When someone pushes hard on a reception robot's screen, it rocks back over its rear castor. Two feet, one each side of that castor, must catch it before the drum's rim lands.

Datum: floor, and the robot's vertical axis; y rearward.
1. Fixing: chassis underside at 80 mm, M4 threads at y 214 and 240, x 63. The plate ends at radius 260.
2. The castor sweeps a radius of 56 about x 0, y 206, up to 65 mm high. Its wheel is 65 mm across and trails by 22, so its axle is at y 228 after a forward run and at y 184 after backing.
3. The drum's wall has an inner radius of 265.5, and its rim is 25 mm above the floor.
4. The foot must pass over sills of 10 mm and the foot of a 7 degree ramp, and should ride over an edge that it touches.
5. Load: half of 490 N on each foot, with some shock.
6. 200 a year, used indoors.

The further back and the lower the foot reaches, the sooner it catches. Its toe ends at y 259, tucked under the rim, and hangs 11 mm above the floor, just over the sill. The robot turns about the castor's axle, 32.5 mm up. With the axle at y 184, the rounded toe lands at about 9 degrees; the rim would land at about 17. After a forward run the axle is at y 228, and the toe lands only at about 28 degrees, the rim at about 42. The feet then hold the robot only if its centre of gravity, taken on the vertical axis, is less than about 490 mm up. Just under that height it barely balances on the toes, and any speed left from the push carries it over. Find that height before the robot meets the public, and with the castor trailing and a slack safety line on the robot, push the screen as hard as a visitor might; if the height is more, or the robot goes over, weight must go down into the base.

At 200 a year, sintered PA12 gives this hooked shape without a tool. The leg begins at y 227, which keeps it 4 mm clear of the castor, and only a seat 11 mm thick runs forward to the front screw. The nose slopes and is rounded, so that it rides up an edge.

The foot is 14 mm wide. With 245 N at the toe's end, 20 mm behind the leg's middle, the leg sees about 5 MPa and the toe's root about 7, which leaves plenty for shock. An 8 mm bore up through the leg lets a driver reach the rear screw.

CAD program (CadQuery, mm):

```python
"""Tip foot. Hangs from the chassis; its toe reaches out under the rim, and its nose rides over an edge. y and z are the robot's; x = 0 is the foot's own middle, which goes to x 63 or -63."""

import cadquery as cq

CLEAR = {2.2: 2.4, 2.9: 3.2, 3: 3.4, 4: 4.5, 5: 5.5, 6: 6.6}  # clearance holes
RIM_Z = 25  # floor clearance: the foot of a 7 degree ramp asks 11 head-on and 17 sideways
CASTOR_H = 80
TIP_W = 14
TIP_Z = 11
TIP_TOE = 259
TIP_SEAT = 11
TIP_SCREWS = [(0, 214), (0, 240)]


def outline(points, width):
    """A plate with a polygon in y and z, centred on x = 0; a third number rounds that corner."""
    corners = [p[:2] for p in points]
    plate = cq.Workplane("YZ").workplane(offset=-width / 2).polyline(corners).close().extrude(width)
    for y, z, r in (p for p in points if len(p) > 2):
        plate = plate.edges(cq.selectors.NearestToPointSelector((0, y, z))).fillet(r)
    return plate


(_, first), (_, last) = TIP_SCREWS
seat, nose, back = CASTOR_H - TIP_SEAT, last - 13, last + 10
foot = outline(
    [
        (first - 8, CASTOR_H),
        (first - 8, seat),
        (nose, seat, 4),
        (nose, RIM_Z, 6),
        (back - 4, TIP_Z, 8),
        (TIP_TOE, TIP_Z, 3),
        (TIP_TOE, RIM_Z - 4, 2),
        (back, RIM_Z - 2, 2),
        (back, CASTOR_H),
    ],
    TIP_W,
)
screws = cq.Workplane("XY").pushPoints(TIP_SCREWS)
foot = foot.cut(screws.circle(CLEAR[4] / 2).extrude(CASTOR_H))
foot = foot.cut(screws.circle(8 / 2).extrude(seat))

result = foot
```
